A robot's torch cable runs through its forearm and is drawn out, with its plug nut of 48 mm, whenever it wears out, so it needs a smooth lining that turns with the wrist; 500 a year. Measured backward from a shoulder with a 50 mm opening in the wrist's casting, the lining is held in a seat of 54.2 mm from 0 to 4 mm and in a second one from 140 to 152 mm, passes freely through a gear of 57 mm bore, which turns with it, from 152 to 207 mm, and must pass a rubber seal of 54.4 mm bore at 355 to 362 mm. The cable may press on its free end with 50 N, and a second harness rolls round its outside.

Drawn 6061 tube of 54 x 2 mm only has to be sawn to length, rounded at one edge and anodised. Its 50 mm bore passes the 48 mm nut and is flush with the opening in the shoulder, so nothing catches there. At the free end the cable presses on the edge of the bore, and the nut is drawn in past it with only 1 mm of play all round. A square, sawn edge would chafe the one and catch the other, so it is rounded to a radius of 1 mm before the tube is anodised. This widens the mouth to 52 mm and leaves half of the wall's 2 mm as a flat end.

The wall has little choice. Between the nut's passage and the 57 mm gear lie 3.5 mm, of which 2 become wall and 1.5 stay as clearance. The tube is 364 mm long and so reaches 2 mm beyond the seal.

It is bonded in both seats, with 0.1 mm of adhesive all round, and pushed against the shoulder, which sets its position. Behind the second seat 212 mm stand free. With 50 N at the end the stress is 50 × 212 / 4,100 mm³ = 2.6 MPa, and the end moves by about 0.02 mm, far less than the clearance in the gear.

The part in CadQuery (millimetres):

```python
"""Guide tube. z = 0 is its free end; the shoulder from which the brief measures lies at z = 364."""

import cadquery as cq

FOREARM = 620
PASSAGE = 50
TUBE_D = 54
TUBE_BACK = 22
ROOT_FRONT = -238
TUBE_FRONT = ROOT_FRONT + 4

TUBE_LENGTH = FOREARM + TUBE_FRONT - TUBE_BACK
EDGE_R = 1  # on the bore's edge at the free end, where the cable presses and the nut is drawn in

# drawn tube, bonded in both seats and against the shoulder
guide = (
    cq.Workplane("XY")
    .circle(TUBE_D / 2)
    .circle(PASSAGE / 2)
    .extrude(TUBE_LENGTH)
    .faces("<Z")
    .edges(cq.selectors.RadiusNthSelector(0))
    .fillet(EDGE_R)
)

result = guide
```
